Foot of a camera lift on a sewer crawler; it carries the swinging arm. Datum: the arm's pivot, 14.5 mm above the deck; x rearward, y from the middle (left minus), z up.
- Arm with gear: at the pivot y −21.85 to 11.85; hub radius 17.2, y ±11.5, on two 12 mm stub axles, flanges screwed at x ±14.25 (M3). Gear: tip radius 25, y −20 to −12.5. Ahead of x −30, arm with cover: y ±15.15.
- Swing 60°, stopped at both ends: 25 N m down, 14 up.
- Gas spring eye, 6 thick, at x −23.9, z −17.6; 121 N.
- Link brackets at y ±30, 0.7 kN each; M2.5 at x/z −29/−6.3 and −13/−11.5; 2.5 mm locating pin, which takes the thrust, at −31.2/−11.3.
- Filling valve, left, M8 × 0.75 at x/z −24/3.2; deck port at x/y −24/−25.2.
- Deck screws M4, x/y: 21/±28, 25/±17, −48/±17.8. Trough 24 wide, 10 deep, x −80 to −13. Well under gear and hub, which dip 10.5 and 2.7 below the deck; the drive pinion lies in it.
- Cable plug at x 24.5, flange 11 × 25 × 2.
- Sewage; 250 yearly.

Everything here is located from one pivot, so the base is milled from a block of 6061-T6 and anodised against sewage. At 250 a year a casting die would not pay.

A 24 mm slot, widened to 31 mm at its front for the cover, takes the arm, and pockets on its left take the gear. They are open below, so they drain and can be hosed out. The lowered arm lies on two pads of about 7.6 × 6 mm, some 25 mm ahead of the pivot. There 25 N m makes 1 kN, which is 25 MPa even if the arm touches only 40 of their 91 mm². The roof of the front gear pocket stops the raised arm.

The gas spring's eye sits in a keel that hangs 9.1 mm below the deck face, inside the 10 mm trough. The rear deck screws stand in 8 mm counterbores with 18 mm of metal under their heads. The front ones pass through two toes, 7 mm thick, which reach ahead beside the arm. A 2.5 mm airway joins the valve to the deck port. Inside corners have 2.6 or 3.2 mm radii, for 5 and 6 mm cutters.

CAD program (CadQuery, mm):

```python
"""Base."""

from math import acos, cos, degrees, radians, sin, tan

import cadquery as cq

NEAR, FAR = -1, 1
SIDES = (NEAR, FAR)
PITCH = {2.5: 0.45, 3: 0.5, 4: 0.7, 5: 0.8, 6: 1, 8: 0.75}  # M8 is fine
TAP_DRILL = {2.5: 2.05, 3: 2.5, 4: 3.3, 5: 4.2, 6: 5, 8: 7.2}
CLEARANCE = {2.5: 2.9, 3: 3.4, 4: 4.5}
LEAD = 0.4  # lead-in of bores and shaft ends
DOWEL_D, DOWEL_L, DOWEL_PROUD, DOWEL_TIGHT = 2.5, 6, 1.8, 0.02  # locating pins; their holes are reamed under size
CORNER_5 = 2.6
CORNER_6 = 3.2
FORK = 12  # half width of the arm's slot
BASE_HALF, BASE_FRONT, BASE_BOTTOM, BASE_TOP = 33, -33.7, -14.5, 16.5
BASE_NOSE, BASE_BLEND = 2.4, 4  # foot of the 45 degree nose, and its blend into the top
BASE_FLAT, BASE_EAVE = 19.5, 9.7  # the long chamfers
BASE_CREST, CREST_BLEND, BASE_SLOPE, BASE_SIDE_END = 9.5, 30, 27, 20.3
BASE_REAR, BASE_REAR_HALF = 30, 24
SLOT_REAR = 17.8
MOUTH_HALF, MOUTH_REAR, MOUTH_FLOOR = 15.5, -28.4, -3  # room for the cover's flanges
REST_Z, REST_REAR, WEB_TOP = -1, -20.8, -11  # pads that the folded arm lies on
KEEL_X, KEEL_Y, KEEL_BOTTOM, KEEL_CHAMFER = (-31, -14), (-10.7, 10.7), -23.6, 2.5  # gas spring's fork
EYE_SLOT, NECK_SLOT = 3.3, 6  # half widths
LONG_SCREW_AT, LONG_SCREW_SEAT, MOUNT_BORE = ((21, 28), (25, 17)), 3.5, 8  # crawler face, M4 to ISO 4762
SHORT_SCREW_AT, TOE_X, TOE_Y, TOE_TOP, TOE_R = (-48, 17.8), -52.5, (13, 21.3), -7.5, 3  # a driver passes between cover and link
PLUG_X = 24.5
PLUG_Y = (-12, 13)
PLUG_SEAT = 2
PLUG_GAP = 0.2
PLUG_SCREW_YS = (-8.5, 9.5)  # unequal, so that it fits one way round
ELBOW_W = 8
ELBOW_TOP = -6.5
HUB_ROOF, HUB_WALL, STOP_ROOF, TOOTH_WALL = 10.4, -22, -2, -20.7
SECTOR_POCKETS = [((-18.5, SLOT_REAR), (HUB_WALL, KEEL_Y[0]), HUB_ROOF, CORNER_6), ((4, SLOT_REAR), (HUB_WALL, -5), HUB_ROOF, CORNER_6),
                  ((-26.5, -10), (TOOTH_WALL, KEEL_Y[0]), STOP_ROOF, CORNER_5), ((10, 21.8), (TOOTH_WALL, -11.8), STOP_ROOF, CORNER_5)]
AXLE_D = 12
FLANGE_T = 6
FLANGE_R = 12.3
FLANGE_TIP_R = 3.45
FLANGE_SCREW = 14.25
FLANGE_GAP = 0.1
KEY_R = 10
KEY_SCREW_AT = (-8.5, -3)
VALVE_AT = (-24, 3.2)
VALVE_D = 11.5
VALVE_SHOULDER = -3.5
VALVE_SPIGOT = 10
VALVE_NECK_Z = (-9.1, -6.6)
VALVE_THREAD = 8
VALVE_TAP = 7.2
AIRWAY = 2.5  # down to the mounting face, over the O-ring of the crawler's gas port
LINK_T = 3
PIN_D = 6
BRACKET_Y = 30
BRACKET_TOP = -2.1
BRACKET_CORNER = -19.7
BRACKET_TAIL = -5.3
BRACKET_GAP = 0.3
BRACKET_SCREWS = [(-29, -6.3), (-13, -11.5)]
BRACKET_DOWEL = (-31.2, -11.3)
GAS_ANCHOR = (-23.9, -17.6)
ANCHOR_SHOULDER = -4.8
ANCHOR_THREAD = 4


def turned(point, angle):
    """A point of a plane, turned anticlockwise about the origin."""
    a = radians(angle)
    return point[0] * cos(a) - point[1] * sin(a), point[0] * sin(a) + point[1] * cos(a)


def polar(r, angle):
    return turned((r, 0), angle)


def middle(span):
    return (span[0] + span[1]) / 2


FLANGE_Y = BASE_HALF - FLANGE_T
VALVE_FLOOR = VALVE_NECK_Z[0] - VALVE_TAP - 2 * PITCH[VALVE_THREAD]
AIRWAY_AT = (VALVE_AT[0], -BASE_HALF - middle(VALVE_NECK_Z))
LONG_SCREWS = [(x, side * y) for side in SIDES for x, y in LONG_SCREW_AT]
SHORT_SCREWS = [(SHORT_SCREW_AT[0], side * SHORT_SCREW_AT[1]) for side in SIDES]
FLANGE_TAP = 6
BRACKET_TAP = 5.8
PLUG_TAP = 4.8


def drilled_depth(d, depth):
    """Depth of the core hole under a thread."""
    return depth + 2 * PITCH[d]


def bore(at, along, d, depth, lead=0.0, point=False):
    """A hole from a face, with a lead-in and, if blind and drilled, the drill's point."""
    at, along = cq.Vector(at), cq.Vector(along)
    hole = cq.Workplane(obj=cq.Solid.makeCylinder(d / 2, depth, at, along))
    if lead:
        hole = hole.union(cq.Workplane(obj=cq.Solid.makeCone(d / 2 + lead, d / 2, lead, at, along)))
    if point:
        tip = cq.Solid.makeCone(d / 2, 0, d / 2 * tan(radians(20)), at + along * depth, along)
        hole = hole.union(cq.Workplane(obj=tip))
    return hole


def tapped(at, along, d, depth):
    return bore(at, along, d, depth).union(bore(at, along, TAP_DRILL[d], drilled_depth(d, depth), point=True))


def pocket(x, y, z, r):
    """An upright pocket between the given limits, with the cutter's corners."""
    return (
        cq.Workplane("XY", origin=(x[0], y[0], z[0]))
        .box(x[1] - x[0], y[1] - y[0], z[1] - z[0], centered=False)
        .edges("|Z")
        .fillet(r)
    )


def outline_of(points, radii=None):
    """A polygon; radii gives the corners that are rounded, by their number."""
    shape = cq.Sketch().face(cq.Wire.makePolygon([cq.Vector(*p) for p in points], close=True))
    for k, r in (radii or {}).items():
        shape = shape.vertices(cq.selectors.NearestToPointSelector((*points[k], 0))).fillet(r).reset()
    return shape


def flange_seat(side):
    """The diamond recess for a rear axle's flange."""
    slant = degrees(acos((FLANGE_R - FLANGE_TIP_R) / FLANGE_SCREW))
    r, tip_r = FLANGE_R + FLANGE_GAP, FLANGE_TIP_R + FLANGE_GAP
    big, small = polar(r, slant), polar(tip_r, slant)
    tip = FLANGE_SCREW + small[0]
    return (
        cq.Workplane("XZ", origin=(0, side * FLANGE_Y, 0))
        .moveTo(big[0], big[1])
        .threePointArc((0, r), (-big[0], big[1]))
        .lineTo(-tip, small[1])
        .threePointArc((-FLANGE_SCREW - tip_r, 0), (-tip, -small[1]))
        .lineTo(-big[0], -big[1])
        .threePointArc((0, -r), (big[0], -big[1]))
        .lineTo(tip, -small[1])
        .threePointArc((FLANGE_SCREW + tip_r, 0), (tip, small[1]))
        .close()
        .extrude(-side * FLANGE_T)
    )


def base_side():
    nose_top = BASE_FRONT + BASE_TOP - BASE_NOSE
    rear_top = BASE_TOP - (BASE_REAR - BASE_CREST) * tan(radians(BASE_SLOPE))
    return outline_of([(BASE_FRONT, BASE_BOTTOM), (BASE_REAR, BASE_BOTTOM), (BASE_REAR, rear_top), (BASE_CREST, BASE_TOP), (nose_top, BASE_TOP), (BASE_FRONT, BASE_NOSE)],
                      {3: CREST_BLEND, 4: BASE_BLEND})


def bracket_seat():
    """The recess for a link bracket, open to the front and below."""
    top, corner, run = BRACKET_TOP + BRACKET_GAP, BRACKET_CORNER + BRACKET_GAP, 18
    return outline_of([(BASE_FRONT - 6, top), (corner, top), (corner + run * (BRACKET_TAIL - BRACKET_CORNER) / (BRACKET_TOP - BASE_BOTTOM), top - run), (BASE_FRONT - 6, top - run)], {1: CORNER_5})


def base_plan():
    """From above, with the two toes that take the short mounting screws."""
    half = [(BASE_FRONT, TOE_Y[0]), (TOE_X, TOE_Y[0]), (TOE_X, TOE_Y[1]), (BASE_FRONT, TOE_Y[1]), (BASE_FRONT, BASE_HALF), (BASE_SIDE_END, BASE_HALF), (BASE_REAR, BASE_REAR_HALF)]
    radii = dict(enumerate((CORNER_6, TOE_R, TOE_R, CORNER_6)))
    return outline_of(half + [(x, -y) for x, y in half[::-1]], radii | {2 * len(half) - 1 - k: r for k, r in radii.items()})


base = cq.Workplane("XZ", origin=(0, BASE_HALF, 0)).placeSketch(base_side()).extrude(2 * BASE_HALF)
section = [(s * y, z) for s in SIDES for y, z in ((BASE_HALF, BASE_BOTTOM), (BASE_HALF, BASE_EAVE), (BASE_FLAT, BASE_TOP))[::-s]]
base = base.intersect(cq.Workplane("YZ", origin=(BASE_FRONT, 0, 0)).polyline(section).close().extrude(-2 * BASE_FRONT))
base = base.union(
    cq.Workplane("XY", origin=(TOE_X, 0, BASE_BOTTOM))
    .box(BASE_FRONT - TOE_X, 2 * BASE_HALF, TOE_TOP - BASE_BOTTOM, centered=(False, True, False))
)
base = base.intersect(cq.Workplane("XY", origin=(0, 0, -BASE_TOP)).placeSketch(base_plan()).extrude(2 * BASE_TOP))

# Keel for the gas spring
base = base.union(
    cq.Workplane("XY", origin=(KEEL_X[0], KEEL_Y[0], KEEL_BOTTOM))
    .box(KEEL_X[1] - KEEL_X[0], KEEL_Y[1] - KEEL_Y[0], BASE_BOTTOM - KEEL_BOTTOM, centered=False)
    .edges("|Y and <Z")
    .chamfer(KEEL_CHAMFER)
)

# Slot for the arm, with its rest pads, and the way of the gas spring
ahead, above, below = BASE_FRONT - 10, BASE_TOP + 1, KEEL_BOTTOM - 1
base = (
    base.cut(pocket((ahead, SLOT_REAR), (-FORK, FORK), (REST_Z, above), CORNER_6))
    .cut(pocket((REST_REAR, SLOT_REAR), (-FORK, FORK), (WEB_TOP, above), CORNER_6))
    .cut(pocket((KEEL_X[1], SLOT_REAR), (-FORK, FORK), (below, above), CORNER_6))
    .cut(pocket((ahead, MOUTH_REAR), (-MOUTH_HALF, MOUTH_HALF), (MOUTH_FLOOR, above), CORNER_5))
    .cut(pocket((ahead, 0), (-NECK_SLOT, NECK_SLOT), (WEB_TOP, above), CORNER_5))
    .cut(pocket((ahead, KEEL_X[0]), (-NECK_SLOT, NECK_SLOT), (below, above), CORNER_5))
    .cut(pocket((ahead, 0), (-EYE_SLOT, EYE_SLOT), (below, above), CORNER_5))
)
base = base.cut(
    cq.Workplane("YZ", origin=(BASE_FRONT, 0, BASE_TOP))
    .polyline([(-FORK, -LEAD), (FORK, -LEAD), (FORK + LEAD, 0), (-FORK - LEAD, 0)])
    .close()
    .extrude(BASE_REAR - BASE_FRONT)
)

# Seat of the anchor pin
seat = (GAS_ANCHOR[0], KEEL_Y[1], GAS_ANCHOR[1])
base = base.cut(bore(seat, (0, -1, 0), PIN_D, KEEL_Y[1] - ANCHOR_SHOULDER))
base = base.cut(bore(seat, (0, -1, 0), ANCHOR_THREAD, KEEL_Y[1] - KEEL_Y[0]))

# Seats of the axles and brackets
for s in SIDES:
    base = base.cut(flange_seat(s))
    base = base.cut(cq.Workplane("XZ", origin=(0, s * BRACKET_Y, 0)).placeSketch(bracket_seat()).extrude(-s * LINK_T))
    base = base.cut(bore((0, s * FLANGE_Y, 0), (0, -s, 0), AXLE_D, FLANGE_Y, LEAD))
    for t in SIDES:
        base = base.cut(tapped((t * FLANGE_SCREW, s * FLANGE_Y, 0), (0, -s, 0), 3, FLANGE_TAP))
    for x, z in BRACKET_SCREWS:
        base = base.cut(tapped((x, s * BRACKET_Y, z), (0, -s, 0), 2.5, BRACKET_TAP))
    base = base.cut(bore((BRACKET_DOWEL[0], s * BRACKET_Y, BRACKET_DOWEL[1]), (0, -s, 0), DOWEL_D - DOWEL_TIGHT, DOWEL_L - DOWEL_PROUD + 1, point=True))

# Room for the sector, and the way to the set screw of its tongue
for x, y, roof, corner in SECTOR_POCKETS:
    base = base.cut(pocket(x, y, (BASE_BOTTOM, roof), corner))
base = base.cut(bore((BASE_REAR, *KEY_SCREW_AT), (-1, 0, 0), CLEARANCE[4], BASE_REAR - KEY_R))


# Port of the fill valve, and the airway down to the crawler
def port(z):
    return (VALVE_AT[0], -BASE_HALF - z, VALVE_AT[1])


base = (
    base.cut(bore(port(0), (0, 1, 0), VALVE_D, -VALVE_SHOULDER))
    .cut(bore(port(VALVE_SHOULDER), (0, 1, 0), VALVE_SPIGOT, VALVE_SHOULDER - VALVE_NECK_Z[0], LEAD / 2))
    .cut(bore(port(VALVE_NECK_Z[0]), (0, 1, 0), VALVE_THREAD, VALVE_TAP))
    .cut(bore(port(0), (0, 1, 0), TAP_DRILL[VALVE_THREAD], -VALVE_FLOOR))
    .cut(bore((*AIRWAY_AT, BASE_BOTTOM), (0, 0, 1), AIRWAY, VALVE_AT[1] - BASE_BOTTOM))
)

# Crawler plug and mounting holes
across = (SLOT_REAR - CORNER_5, BASE_REAR + 2 * CORNER_5)
base = base.cut(pocket(across, (PLUG_Y[0] - PLUG_GAP, PLUG_Y[1] + PLUG_GAP), (BASE_BOTTOM, BASE_BOTTOM + PLUG_SEAT), CORNER_5))
base = base.cut(pocket(across, (-ELBOW_W / 2 - PLUG_GAP, ELBOW_W / 2 + PLUG_GAP), (BASE_BOTTOM, ELBOW_TOP + PLUG_GAP), CORNER_5))
for y in PLUG_SCREW_YS:
    base = base.cut(tapped((PLUG_X, y, BASE_BOTTOM + PLUG_SEAT), (0, 0, 1), 2.5, PLUG_TAP))
for x, y in LONG_SCREWS:
    base = base.cut(bore((x, y, LONG_SCREW_SEAT), (0, 0, 1), MOUNT_BORE, BASE_TOP))
for x, y in LONG_SCREWS + SHORT_SCREWS:
    base = base.cut(bore((x, y, BASE_BOTTOM), (0, 0, 1), CLEARANCE[4], BASE_TOP - BASE_BOTTOM))

result = base
```
